Two levers, facing each other on a rivet, make a spring clamp that holds a plate on a box. Datum: rivet axis and the clamp's mid-plane.

- Rivet: 3 mm, 24.3 between heads.
- Spring: 11 outside, 1.2 wire, 26 free, 9 solid, 3.5 N/mm. It stands 16.5 outboard of the axis, 17 long when clamped.
- Each jaw presses on a groove floor 5 from the mid-plane, 10.5 to 14.5 inboard. A rim 0.8 high bounds the groove outboard. Jaws have room to 12.8 from the mid-plane and 24 above and below centre; the groove has 23.
- The box's side is 7.5 inboard of the axis.
- Pinching with 45 N or less frees both jaws; the spring must not go solid.
- Off the box, the spring stays loaded.
- At most 35 outboard.
- Wet hands, detergent, 45 °C.
- 4,000 a year.

At 4,000 a year a mould pays, and one shape for both levers needs only one. Each has a fork of two lugs and a single lug. Turned over, the single lug enters the other's fork with 0.2 mm a side.

The jaw is 44 high and ends in a lip 1.5 mm proud. Pinching turns each lever 9° and lifts the lip about 1.8 mm, clear of the 0.8 rim. Hollow bosses centre the spring and then meet, with the spring still 11.6 long. A finger 21 mm from the axis then feels about 40 N. Right over the spring it would feel 50, but the lips clear the rim at 40. Off the box two heels meet and keep the spring short.

Clamped, 32 N at 16.5 mm bends the 44 x 3 wall with about 8 MPa, low for glass-filled nylon. The even 3 mm wall suits moulding, and the mould parts along the inner face. The 3.2 mm pivot hole is drilled in a jig, which keeps the three lugs in line without side cores.

The model, in build123d:

```python
"""Clamp lever. One shape for both levers: turned over, its single lug enters the other's fork."""

import math
from build123d import *

WALL, EDGE_R, CORNER_R, CREASE_R, ROOT_R, DRAFT = 3, 0.8, 2, 6, 0.8, 1
JAW_L, JAW_H, JAW_Y = 13.5, 44, 6.5
TAB_L, TAB_H, TAB_Y = 24.5, 24.5, 8.5
SHOULDER_X, RAMP_X, WAIST_X = -0.5, 8.5, 15
BEAD_R, BEAD_H, BEAD_X = 1.6, 0.6, 22.3
GRIPS, GRIP_X, GRIP_PITCH, GRIP_R, GRIP_DEPTH = 8, 16.5, 1, 1.5, 0.05
LIP_W, LIP_Y, LIP_DRAFT = 2, 5, 8
LUG_R, LUG_T, LUG_FLARE, LUG_Z, LUG_PITCH = 3.5, 2.2, 10, 9, 2.1
HEEL_X, HEEL_Y, HEEL_W, HEEL_H = -5.5, 0.5, 2.2, 6  # off the box the heels meet and keep the spring loaded
PIVOT_BORE = 3.2
SPRING_X = 16.5
PINCH = 18  # degrees, until the spring bosses meet
BOSS_D, BOSS_TIP_D, BOSS_BORE = 7.8, 7, 4
BOSS_Y = (SPRING_X + BOSS_TIP_D / 2) * math.tan(math.radians(PINCH / 2))


def lever_face(y, reach=0):
    """The lever's inner face in plan (jaw, ramp, tab), y further out and reach longer at each end."""
    return [(-JAW_L - reach, -JAW_Y - y), (SHOULDER_X, -JAW_Y - y), (RAMP_X, -TAB_Y - y), (TAB_L + reach, -TAB_Y - y)]


def lug():
    """A pivot lug: it flares into the lever's wall and is drafted on both faces."""
    root, flare = JAW_Y + WALL * 2 / 3, math.radians(LUG_FLARE)
    x, y = LUG_R * math.cos(flare), LUG_R * math.sin(flare)
    base = x + (root + y) * math.tan(flare)
    tip = LUG_T / 2 - 2 * root * math.tan(math.radians(DRAFT))
    with BuildPart() as piece:
        with BuildSketch():
            with BuildLine():
                Polyline((-x, y), (-base, -root), (base, -root), (x, y))
                ThreePointArc((x, y), (0, LUG_R), (-x, y))
            make_face()
        extrude(amount=LUG_T, both=True)
        with BuildSketch(Plane.YZ):
            Polygon((-root, -LUG_T / 2), (root, -tip), (root, tip), (-root, LUG_T / 2), align=None)
        extrude(amount=root, both=True, mode=Mode.INTERSECT)
    return piece.part


drilled = True

jaw, bead_y = Plane.XZ.offset(JAW_Y), BEAD_R - BEAD_H - TAB_Y - WALL
with BuildPart() as lever:
    with BuildSketch() as plan:
        Polygon(*lever_face(WALL, 1), *lever_face(0, 1)[::-1], align=None)
        fillet(plan.vertices().filter_by_position(Axis.X, SHOULDER_X, RAMP_X), CREASE_R)
    extrude(amount=JAW_H, both=True)
    with BuildSketch(jaw) as outline:
        with BuildLine():
            Polyline((-JAW_L, 0), (-JAW_L, JAW_H / 2), (SHOULDER_X, JAW_H / 2))
            TangentArc((WAIST_X, TAB_H / 2), (SHOULDER_X, JAW_H / 2), tangent=(-1, 0))
            Polyline((WAIST_X, TAB_H / 2), (TAB_L, TAB_H / 2), (TAB_L, 0))
            mirror(about=Plane.XZ)
        make_face()
        fillet([v for v in outline.vertices() if abs(v.Y) > 1 and abs(v.X - WAIST_X) > 1], CORNER_R)
    extrude(amount=TAB_Y, taper=DRAFT, mode=Mode.INTERSECT)
    outer = [e for f in lever.faces() if f.normal_at().Y < -0.5 for e in f.edges()]
    fillet([e for e in outer if outer.count(e) == 1], EDGE_R)
    with Locations((0, 0, LUG_Z + LUG_PITCH), (0, 0, LUG_Z - LUG_PITCH), (0, 0, -LUG_Z)):  # fork and single lug
        add(lug())
    fillet(lever.edges(Select.NEW), ROOT_R)
    with BuildSketch(jaw):  # heel
        with Locations((HEEL_X, 0)):
            RectangleRounded(HEEL_W, HEEL_H, EDGE_R)
    extrude(amount=HEEL_Y - JAW_Y, taper=DRAFT)
    fillet(lever.edges(Select.LAST).group_by(Axis.Y)[0], ROOT_R)
    with BuildSketch(jaw):  # lip
        with Locations((LIP_W / 2 - JAW_L, 0)):
            Rectangle(LIP_W, JAW_H - 2 * CORNER_R)
    extrude(amount=LIP_Y - JAW_Y, taper=LIP_DRAFT)
    with BuildSketch():  # hollow boss: it seats the spring and ends the pinch
        with Locations((SPRING_X, 0)):
            Polygon((BOSS_BORE / 2, -TAB_Y), (BOSS_D / 2, -TAB_Y), (BOSS_TIP_D / 2, -BOSS_Y),
                    ((BOSS_BORE + BOSS_D - BOSS_TIP_D) / 2, -BOSS_Y), align=None)
    revolve(axis=Axis((SPRING_X, 0, 0), (0, 1, 0)))
    fillet(lever.edges(Select.LAST).group_by(Axis.Y)[0], ROOT_R / 2)
    with BuildSketch(Plane.YZ.offset(BEAD_X)):  # bead that keeps the finger on the tab
        with Locations((bead_y, 0)):
            SlotOverall(TAB_H - 2 * EDGE_R, 2 * BEAD_R, rotation=90)
            Rectangle(BEAD_R, TAB_H, align=(Align.MIN, Align.CENTER), mode=Mode.SUBTRACT)
    revolve(axis=Axis((BEAD_X, bead_y, 0), (0, 0, 1)))
    with Locations((GRIP_X, GRIP_DEPTH - GRIP_R - TAB_Y - WALL)), GridLocations(GRIP_PITCH, 0, GRIPS, 1):  # fine flutes for the finger
        Cylinder(GRIP_R, JAW_H, mode=Mode.SUBTRACT)
    if drilled:
        Hole(PIVOT_BORE / 2)

result = lever.part
```
